Under the kiosk's cup track, something must catch drips from the nozzle and the topping spouts and lead them to a hose. Staff draw it out to the front each day and wash it.

Datum: midway between two stands, on the line of the cups' centres, at the height of the stands' tops.
- Each stand supports from 245 to 289 mm out, and 40 mm either side of the line.
- The right stand has a slot 22 mm wide, open to the front, centred at 270 mm and ending 11 mm behind the line. The drain, a tube 16 mm across with a bore of 13 mm, hangs through it.
- The cups stop 265 and 55 mm to the left, and 102 and 195 mm to the right.
- A moving booth passes 28 mm above. Its rear wall hangs lower, to 8 mm, with screw heads on its front face. There is room for 73 mm to the front and 59 mm to the rear.

Flat end plates will be welded on. Yearly need: 200.

Milk residues and daily washing call for stainless 304. At this length a folded channel is the simplest tray: one 1.5 mm blank, cut by laser and bent twice, with the separate end plates closing it.

It is 580 mm long, so it lies on the full width of both stands and passes under the centres of all four cup stops. The width of 110 mm exceeds the 90 mm mouth of a cup and stays within the room in front and behind. At 25 mm high it passes 3 mm under the booth's sides, and its rear rim lies 4 mm in front of the screws in the booth's rear wall.

With the drain alone to stop it, the tray could be pushed in too far. The drain meets the end of its slot after 3 mm and stops the right end in time, but nothing stops the left end, and the booth strikes it if it goes more than 4 mm too far. So a stop is welded under the floor: a strip of the same 1.5 mm sheet, 20 mm wide and 8 mm high, centred 267 mm left of the middle, with its rear face 41 mm in front of the line. It meets the left stand's front edge after 1 mm.

Closed at the ends, it holds 580 × 107 × 23.5 mm, about 1.5 litres, if the hose is blocked. A 13 mm hole, 270 mm right of the middle, matches the drain tube's bore. The floor is flat, so a thin film remains; staff wipe it out when they wash the tray.

CAD program (CadQuery, mm):

```python
"""Drip tray."""

import cadquery as cq

SKIN = 1.5
TRAY_X = 35
TRAY_L = 580
TRAY_W = 110
TRAY_H = 25
DRAIN_X = 305
STOP_AT = (-267, -41, 0)  # middle of the stop's upper rear edge
STOP_W = 20
STOP_H = 8

inside = (
    cq.Workplane("XY", origin=(0, 0, SKIN))
    .box(TRAY_L, TRAY_W - 2 * SKIN, TRAY_H - SKIN, centered=(True, True, False))
    .edges("|X and <Z")
    .fillet(SKIN)
)

drain = cq.Workplane("XY", origin=(DRAIN_X - TRAY_X, 0, 0)).circle(13 / 2).extrude(6, both=True)

# a welded strip, which meets the left stand's front edge before the tray gets in the booth's way
stop = (
    cq.Workplane("XY")
    .box(STOP_W, SKIN, STOP_H)
    .translate((STOP_AT[0], STOP_AT[1] - SKIN / 2, STOP_AT[2] - STOP_H / 2))
)

tray = (
    cq.Workplane("XY")
    .box(TRAY_L, TRAY_W, TRAY_H, centered=(True, True, False))
    .edges("|X and <Z")
    .fillet(2 * SKIN)
    .cut(inside)
    .cut(drain)
    .union(stop)
)

result = tray
```
